This cover closes the inboard side of a powered right leg link, thigh or shank, on a gait trainer; from the joint axis and the link's middle plane, x points rearward, y up the link and z inboard. The housing is 100 mm wide with its face at z 24.5 and M3 threads at (-45, 176), (-45, 142) and (45, 142); a belt runs between pulleys 32 mm across at y 0 and 78, with a shaft end at z 54.5, and a fork 78 mm wide swings about the axis up to z 36. From above, the next joint's fork, 74 mm wide and up to z 36 with its screw heads, slides in over the housing's face down to y 111; on the thigh it carries a sensor arm, 14 mm wide and up to z 39, that comes down to y 212. An 80 x 54 mm circuit board stands on the rear wall at y 119, fed by a 10 mm conduit from behind and, on the shank, a sensor lead from below; the outboard cover closes the board's space from z -24.5 on; a folding shank passes at y 50, and from x 117 on at y 92, and needs 25 mm, a cuff arm crosses at z 51.2 above y 106 (84 in front), no 12 mm finger may reach the belt, and 60 are needed a year.

Three things want different heights, so the cover is three shells in one. The body reaches z 50 and passes under the cuff arm. A hump over the belt rises to z 58.5, which leaves 1.5 mm inside above the shaft end, and it stops at y 104, short of the arm. A box round the board reaches 92 mm rearward and starts at y 75, which keeps 25 mm to the folded shank.

The lower end is cut away to z 36.3 for the swinging fork. Lips with ribs beside it close the gap to fingers. The top edge is opened to the same height, 76 mm wide, for the fork that slides in. That alone is too low for the thigh's sensor arm, which reaches z 39 and at the shortest setting would touch the top edge with no gap. So the opening rises to z 40 over its middle 18 mm, which leaves 1 mm above the arm and 2 mm on each side. The belt begins 118 mm below this edge, farther in than a finger reaches.

Such a shape, with inner lips and openings on several sides, would need a costly mould; at 60 a year it is printed in PA12 powder with a 2.5 mm wall. Sunk seats carry the three screws down to the housing. A 14 mm hole takes the conduit's grommet and a 7 mm hole the sensor lead. On the thigh that lead comes in through the housing, and the 7 mm hole would stay open to the board. There a separate plug closes it, also printed in PA12 and glued in from inside. Its head, 9 mm across and 1.5 mm thick, lies inside, and its stem, 6.8 mm across and 2.5 mm long, ends flush outside: a head there would take from the 25 mm to the folded shank. The model shows the cover alone and still lacks this plug, which must be drawn before it can be printed.

The model, in CadQuery:

```python
"""Right belt cover."""

import math
import cadquery as cq

FORK_T = 7.94
WALL = 2.5
CLEAR = {3: 3.4, 4: 4.5, 5: 5.5, 6: 6.6, 8: 9}
GROMMET_HOLE = 14
SLEEVE_HOLE = 7
DRUM_R = 39
FACE = 24.5
FORK = 25
FORK_OUT, FORK_HALF = FORK + FORK_T, 37
MOTOR_Y = 78
BELT_COVER, MOTOR_COVER, LOW_COVER, FORK_ROOM, FORK_SWING = 58.5, 85.5, 50, 36.3, 40.5
LINK_HALF = 50
LINK_LOW = 38.5
LINK_TOP = 198
COVER_TOP = 212
COVER_SCREWS = [(-45, 176), (-45, 142), (45, 142)]
BOX_X, BOX_LOW, BOX_TOP, BOX_FACE = 92, 75, 163, 42  # the shortest shank folds to 25 from the thigh's box, the finger gap of ISO 13854
BUS_ENTRY = (120, 18)
BOX_INLET_X = 76


def block(x, y, z):
    return (
        cq.Workplane("XY")
        .box(abs(x[1] - x[0]), abs(y[1] - y[0]), abs(z[1] - z[0]))
        .translate((sum(x) / 2, sum(y) / 2, sum(z) / 2))
    )


def disc(d, z0, z1, at=((0, 0),)):
    return cq.Workplane("XY", origin=(0, 0, z0)).pushPoints(list(at)).circle(d / 2).extrude(z1 - z0)


def outline(*corners):
    """A sketch through corners (u, v, fillet radius), counterclockwise."""
    points = [c[:2] for c in corners]
    sketch = cq.Sketch().polygon(points + points[:1])
    for u, v, r in corners:
        sketch = sketch.reset().vertices(cq.selectors.NearestToPointSelector((u, v, 0))).fillet(r)
    return sketch.reset()


def cover_bosses(body, points, skin):
    """Sunk screw seats that reach down to the housing."""
    return (
        body.union(disc(9.4, FACE, MOTOR_COVER, points).intersect(skin))
        .cut(disc(CLEAR[3], FACE, MOTOR_COVER, points))
        .cut(disc(6.2, FACE + 3, MOTOR_COVER, points))
    )


def finger_guard(x, y, skin):
    """A lip inside the rim that closes the gap beside the fork; ribs hang from its free edges, the first x and the last y."""
    return (
        block((x[0], x[0] + math.copysign(2, x[0])), y, (FORK_OUT + 0.8, FORK_ROOM))
        .union(block(x, (y[1] - 2, y[1]), (FORK_OUT + 0.8, FORK_ROOM)))
        .cut(disc(2 * DRUM_R + 1.6, FORK_OUT, FORK_ROOM))
        .union(block(x, y, (FORK_ROOM, FORK_ROOM + 2)))
        .intersect(skin)
    )


def link_outline(w, nose):
    half = LINK_HALF - w
    return outline(
        (-half, COVER_TOP - w, 14 - w),
        (-half, 14, 60 - w),
        (w - nose + 2, w - nose, 36 - w),
        (nose - w - 2, w - nose, 36 - w),
        (half, 14, 60 - w),
        (half, COVER_TOP - w, 14 - w),
    )


def belt_cover_body(w):
    link = (
        cq.Workplane("XY", origin=(0, 0, FACE - w))
        .placeSketch(link_outline(w, 44))
        .extrude(LOW_COVER - FACE)
        .faces(">Z").edges().fillet(7 - w)
    )
    belt = (
        cq.Workplane("XY", origin=(0, MOTOR_Y / 2, 30))
        .slot2D(MOTOR_Y + 52 - 2 * w, 52 - 2 * w, 90)
        .extrude(BELT_COVER - w - 30)
        .faces(">Z").edges().fillet(6 - w)
    )
    box = (
        block((20, BOX_X - w), (BOX_LOW + w, BOX_TOP - w), (-FACE - w, BOX_FACE - w))
        .edges("|Z").fillet(11 - w)
        .faces(">Z").edges().fillet(9 - w)
    )
    return link.union(belt).union(box)


def make_right_belt_cover():
    skin = belt_cover_body(1)
    part = (
        belt_cover_body(0)
        .cut(belt_cover_body(WALL))
        .cut(block((-60, LINK_HALF + 0.3), (-60, 230), (-30, FACE)))
        .cut(block((-60, 110), (-60, FORK_SWING), (0, FORK_ROOM)))
        .cut(block((-FORK_HALF - 1, FORK_HALF + 1), (LINK_TOP, 230), (0, FORK_ROOM)))
        .cut(block((-9, 9), (LINK_TOP, 230), (0, 40)))  # on the thigh the sensor's arm comes down to here
    )
    for s in (-1, 1):
        part = part.union(finger_guard((s * (DRUM_R + 1), s * LINK_HALF), (4, LINK_LOW + 10), skin))
    part = cover_bosses(part, COVER_SCREWS, skin)
    bus_hole = cq.Workplane("YZ", origin=(BOX_X, *BUS_ENTRY)).circle(GROMMET_HOLE / 2).extrude(-WALL)
    # for the shank's sensor lead; on the thigh a glued plug closes it
    lead_hole = cq.Workplane("XZ", origin=(BOX_INLET_X, BOX_LOW, 0)).circle(SLEEVE_HOLE / 2).extrude(-WALL)
    return part.cut(bus_hole).cut(lead_hole)


result = make_right_belt_cover()
```
